The button box on a lifter's handle is wired through an opening in its underside. Design what closes that opening.

- Box: 172 long and 50 wide, with corners of radius 4 along its length and walls 2 thick. End plates close it flush with the underside.
- Opening: 140 x 37, centred, corners 8.
- The box has two M4 threads on its middle line, at ±78 from the centre. The screws are M4 x 6 with button heads.
- It faces down, indoors, in scale dust. No jets of water.
- It is opened only for service, with a tool, and a hand may brush along it.
- No load but a knock.
- 100 a year.

A flat plate is enough, because the opening faces down and sees only dust. I cut it by laser from 2 mm S235.

It measures 168 x 42. The width is exactly the flat of the box's underside between its rounded corners, so the plate lies down fully and has no edge standing over a curve. It overlaps the opening by 2.5 along the sides and 14 at the ends, where the screws are. In length it stays 2 short of the box at each end.

Two holes of 4.5 at ±78 match the threads, 8 outside the opening's ends. With 2 mm of lid and 2 mm of wall, an M4 x 6 uses the whole thread and reaches only 2 inside, away from the wires. The corners are rounded by 4 for hands.

The part in FreeCAD (millimetres):

```python
"""Pod lid."""

import FreeCAD as App
import Part
from FreeCAD import Vector

CLEARANCE = {3: 3.4, 4: 4.5, 5: 5.5, 6: 6.6, 8: 9, 10: 11, 18: 19, 20: 21}
POD_L = 172
POD_W = 50
POD_WALL = 2
POD_R = 4
POD_SCREW_X = 78


def box_section(w, h, r, depth):
    box = Part.makeBox(w, h, depth, Vector(-w / 2, -h / 2, 0))
    corners = [e for e in box.Edges if e.BoundBox.ZLength > depth / 2]
    return box.makeFillet(r, corners)


def holes(d, places, depth):
    return [Part.makeCylinder(d / 2, depth + 2, Vector(x, y, -1)) for x, y in places]


lid = box_section(POD_L - 2 * POD_WALL, POD_W - 2 * POD_R, POD_R, POD_WALL)
lid = lid.cut(holes(CLEARANCE[4], [(-POD_SCREW_X, 0), (POD_SCREW_X, 0)], POD_WALL))

result = lid
Part.show(result)
```
